A door latch needs a link that pushes its pawl open when unlocked and misses it when locked; 180,000 a year.

Origin is the link's pivot, a 7 mm stud that moves about 8 mm toward +x at each release. The pawl's stud, 5 mm in diameter, stands at (50, 11.2) and must be pushed toward +x with up to 310 N, after a little idle travel.

The lock lever's toe is 3.6 mm wide and lies at x = 61.4 to 63.4. Its edge nearest the link is at y = 3.15 when unlocked and moves to y = -2.95 when locked. A spring turns the link anticlockwise against this toe; its hook bears on the link's lower edge near (14, -3.8). Locked, the link must pass below the pawl's stud.

The link slides in a guide 2.6 mm high, greased, for 100,000 cycles.

Everything happens in one plane, so the link is a flat blank, 2 mm thick, with 0.3 mm of room on each side in its guide. An eye of 11.4 mm surrounds the 7.15 mm hole.

The shoulder's face stands 0.7 mm short of the pawl's stud and reaches up to y = 12.5, which gives 3.8 mm of engagement. When the toe pushes the tail down by 6.1 mm, the link turns about 5.7° and the shoulder drops 4.7 mm. It then passes the stud with about 1 mm to spare.

The face leans by 5°, less than the 13° at which the contact lies from the pivot. So the push turns the link toward the toe and deeper onto the stud, and it can't slip off under load.

The tail is a strip 2.8 mm wide at its end, at x = 64.4, and at rest crosses the toe's full 2 mm and reaches 1 mm beyond. Stud and toe both rub on edges, so I blank it from 16MnCr5 and case harden it, then plate and bake it.

The model, in FreeCAD:

```python
"""Link. Its pivot, the brief's origin, lies at cup_at = (-38, 8.3) here."""

from math import cos, radians, sin, tan
import FreeCAD as App
import Part
from FreeCAD import Vector


def polar(r, angle, centre=(0, 0)):
    return centre[0] + r * cos(radians(angle)), centre[1] + r * sin(radians(angle))


sheet = 2
end_play = 0.2
bore_play = 0.15
link_z = 8.8
cup_z = 17.5
lock_swing = 18
cup_at = (-38, 8.3)
pawl_stud_at = (12, 19.5)
pawl_stud_d = 5
carrier_x = 25.5
lock_at = (10.2, 30)
toe_reach = 19.5
toe_d = 3.6
inboard_x = carrier_x - sheet - end_play / 2
toe_at = polar(toe_reach, -90 + lock_swing / 2, lock_at)
link_stud = [(9.5, 1.3), (7, cup_z - link_z + end_play / 2), (4, sheet), (5.6, 1)]


def outline(*corners):
    """A face through corners (x, y, radius), each rounded by its radius."""
    points = [Vector(x, y, 0) for x, y, r in corners]
    path = []
    for i, corner in enumerate(points):
        r = corners[i][2]
        if r > 0:
            back = (points[i - 1] - corner).normalize()
            ahead = (points[(i + 1) % len(points)] - corner).normalize()
            half = back.getAngle(ahead) / 2
            run = r / tan(half)
            middle = corner + (back + ahead).normalize() * (r / sin(half) - r)
            path.append((corner + back * run, middle, corner + ahead * run))
        else:
            path.append((corner,))

    edges = []
    for here, following in zip(path, path[1:] + path[:1]):
        if len(here) == 3:
            edges.append(Part.Arc(*here).toShape())
        edges.append(Part.LineSegment(here[-1], following[0]).toShape())
    return Part.Face(Part.Wire(edges))


(x, y), edge, tail_w, lean = cup_at, toe_at[0] - toe_d / 2, 2.8, 5
edge = toe_at[1] - toe_d / 2 if False else edge
face, tip = polar(pawl_stud_d / 2 + 0.7, 180 + lean, pawl_stud_at), inboard_x + sheet + 1  # 0.7 mm of idle travel
tail = [(4, edge - 4, 20), (tip, edge - tail_w, 1), (tip, edge, 1)]  # bears on the lock lever's toe
root, top = face[0] + (face[1] - edge) * tan(radians(lean)), polar(1.6, 90 + lean, face)
shoulder = [(root, edge, 0.8), (*top, 0.6), (top[0] - 5, top[1], 3), (-3, edge + 5, 10)]  # pushes the pawl's stud

arm = outline((x, y - 3.5, 0), *tail, *shoulder, (x, y + 3.5, 0)).extrude(Vector(0, 0, sheet))
eye = Part.makeCylinder(11.4 / 2, sheet, Vector(x, y, 0))
bore = Part.makeCylinder((link_stud[1][0] + bore_play) / 2, sheet, Vector(x, y, 0))

result = arm.fuse(eye).cut(bore).removeSplitter()
Part.show(result)
```
